- Protects a motor's output shaft and its key from knocks and damp between factory and customer. Goes on by hand, stays on in the box, comes off by hand without tools.
- Datum: the shaft's end face.
- Shaft: 18.99 mm diameter, ground, 30.5 mm long up to a shoulder.
- Key: 6 mm wide, from 3 to 28 mm behind the end; its top stands 12 mm from the shaft's axis.
- Thrown away after one use, so it should cost next to nothing.
- 30,000 a year.

The cap has to stretch a little and let go again, which soft polyethylene does. It is moulded with 1 mm walls and gated in the middle of its end.

The bore is 18.74 mm at the closed end, 0.25 mm under the shaft, so the plastic stretches by 1.3% and grips there. From there it opens by 0.5° a side. That frees the mould's core, and it leaves the mouth about 0.3 mm loose, so the cap starts easily and tightens only over the last stretch.

A hollow rib covers the key, with 0.05 mm of room round it near the end and more toward the mouth. The cap is 30 mm deep inside and stops 0.5 mm short of the shoulder, so it seats on the shaft's end. Outside there is a fine rib opposite the key, and the end face is sunk 0.15 mm inside its rim.

The cap alone does not keep damp out. Its mouth stands about 0.16 mm off the shaft all round, and the hollow over the key is open there too, so damp air gets in and would rust bare steel. Shaft and key therefore get a thin film of rust-preventive oil before the cap goes on, and the customer wipes it off before fitting a hub. The cap stays on over the oil: it weighs only 2 g, and a taper of 0.5° a side is too slim to slide off by itself.

CAD program (CadQuery, mm):

```python
"""Shaft cap. It goes on over a thin film of rust-preventive oil on shaft and key, as its mouth is open to damp air."""

import math
import cadquery as cq

OUTPUT_D = 18.99
OUTPUT_L = 35
KEY_W = 6
KEY_L = 25
KEY_AT = 19.5
KEYWAY_FLOOR = 6
LEAD_IN = 0.5
CAP_L, CAP_WALL, CAP_GRIP, CAP_DRAFT = 31, 1, 0.25, 0.5  # the cap stretches by 1.3% at its closed end
CAP_SEAM_W, CAP_RELIEF, CAP_RIM, CAP_PIP = 0.5, 0.15, 1.2, 2  # a fine rib opposite the key; the end is sunk between its rim and the gate


def slope(length, degrees):
    return length * math.tan(math.radians(degrees))


def cap_body(wall):
    """The cap's hollow, or with its wall the outside; z = 0 lies on the shaft's end."""
    depth, r = CAP_L - CAP_WALL, (OUTPUT_D - CAP_GRIP) / 2 + wall
    flare, key_end = slope(depth, CAP_DRAFT), KEY_AT + KEY_L / 2 - OUTPUT_L
    body = (
        cq.Workplane("XZ")
        .polyline([(0, wall), (r, wall), (r + flare + 0.02, -depth), (0, -depth)])
        .close()
        .revolve(360, (0, 0, 0), (0, 1, 0))
        .faces(">Z")
        .edges()
        .fillet(0.2 + wall / 2)
    )
    sections = []
    for z, room in ((-depth, flare + 0.1), (key_end + LEAD_IN + wall, 0.05)):  # the rib over the key
        width = KEY_W + 2 * (wall + room)
        section = cq.Sketch().rect(width, width).vertices().fillet(0.4 + wall)
        sections.append(section.moved(cq.Location((KEYWAY_FLOOR + KEY_W / 2, 0, z))))
    return body.union(cq.Workplane("XY").placeSketch(*sections).loft())


def seam_x(z):
    return CAP_SEAM_W / 2 - CAP_RELIEF - r - slope(CAP_WALL - z, CAP_DRAFT)


r, mouth = (OUTPUT_D - CAP_GRIP) / 2 + CAP_WALL, CAP_WALL - CAP_L

seam = (
    cq.Workplane("XY", origin=(0, 0, mouth))
    .moveTo(seam_x(mouth), 0)
    .circle(CAP_SEAM_W / 2)
    .workplane(offset=-mouth)
    .moveTo(seam_x(0), 0)
    .circle(CAP_SEAM_W / 2)
    .loft()
)
relief = (
    cq.Workplane("XY", origin=(0, 0, CAP_WALL))
    .circle(r - CAP_RIM)
    .circle(CAP_PIP / 2)
    .extrude(-CAP_RELIEF)
)

result = cap_body(CAP_WALL).union(seam).cut(relief).cut(cap_body(0))
```
